- Holds a drone's removable landing leg under the body.
- Datum: a point on the underside of the body's 2 mm plate.
- The leg is a 5 mm carbon rod, 150 mm long. Its axis starts 5 mm below the datum and runs outward and down, 42.5° from vertical.
- The leg is released by hand with a knurled M3 thumb screw, whose thread ends 6 mm below its head.
- Two M3 × 6 screws come down through the plate, 8.5 and 16 mm inboard of the datum.
- Worst landing: the whole 4.2 kg on one foot, 41 N upward, 101 mm outboard of the datum.
- Grass and dust; 1,500 a year.

The landing load tries to lever the socket off the plate. It tips about the socket's front edge, 1.5 mm outboard of the datum, with 41 × 99.5 = 4,080 N mm. The rear screw then pulls about 176 N and the front one 100 N. Four millimetres of M3 thread in 6061 aluminium hold that; a plastic thread would creep.

The side view holds all the shape, so I mill that outline lying flat, 10 mm wide, and drill the slanted holes in a jig. A 6 mm thick tail carries the two tapped holes. The nose follows the leg, with a 5.1 mm bore 16 mm deep and a chamfered mouth, so the rod goes in easily. The thumb screw's thread enters from below, 11 mm along the bore, and presses square on the rod.

The part in CadQuery (millimetres):

```python
"""Leg socket."""

from math import cos, radians, sin
import cadquery as cq

LEAD_IN = 0.5
LEG_D = 5
LEG_SPLAY = 42.5
LEG_DROP = 5
SOCKET_W, SOCKET_DEEP, SOCKET_OVER, SOCKET_UNDER, SOCKET_TAIL, SOCKET_BASE = 10, 16, 4.5, 7, 20, 6
SOCKET_SCREWS, THUMB_AT = (-8.5, -16), 11
SIN, COS = sin(radians(LEG_SPLAY)), cos(radians(LEG_SPLAY))
LEG_AXIS = cq.Plane((0, 0, -LEG_DROP), (-COS, 0, -SIN), (SIN, 0, -COS))  # z runs down the leg, x lies on its lower side
THUMB_AXIS = cq.Plane(LEG_AXIS.toWorldCoords((0, 0, THUMB_AT)), (0, 1, 0), LEG_AXIS.xDir)


def socket_outline():
    along, across = cq.Vector(SIN, -COS, 0), cq.Vector(COS, SIN, 0)
    mouth = cq.Vector(0, -LEG_DROP, 0) + along * SOCKET_DEEP
    over, under = mouth + across * SOCKET_OVER, mouth - across * SOCKET_UNDER
    heel = under - along * ((under.y + SOCKET_BASE) / along.y)
    top = over - along * (over.y / along.y)
    return [(-SOCKET_TAIL, 0), (-SOCKET_TAIL, -SOCKET_BASE)] + [(p.x, p.y) for p in (heel, under, over, top)]


leg_bore = cq.Workplane(LEG_AXIS).circle((LEG_D + 0.1) / 2).extrude(SOCKET_DEEP)
thumb_hole = cq.Workplane(THUMB_AXIS).circle(1.5).extrude(SOCKET_UNDER)
screw_holes = (
    cq.Workplane("XY")
    .pushPoints([(u, 0) for u in SOCKET_SCREWS])
    .circle(1.5)
    .extrude(-2 * SOCKET_BASE)
)

socket = (
    cq.Workplane("XZ")
    .polyline(socket_outline())
    .close()
    .extrude(SOCKET_W / 2, both=True)
    .edges("|Y")
    .edges(cq.selectors.NearestToPointSelector((-SOCKET_UNDER, 0, -SOCKET_BASE)))
    .fillet(3.5)
    .cut(leg_bore)
)
# the mouth of the leg bore is the lowest face
socket = socket.faces("<Z").edges("%CIRCLE").chamfer(LEAD_IN)
socket = socket.faces("<Z").edges("|Y").fillet(1)

result = socket.cut(thumb_hole).cut(screw_holes)
```
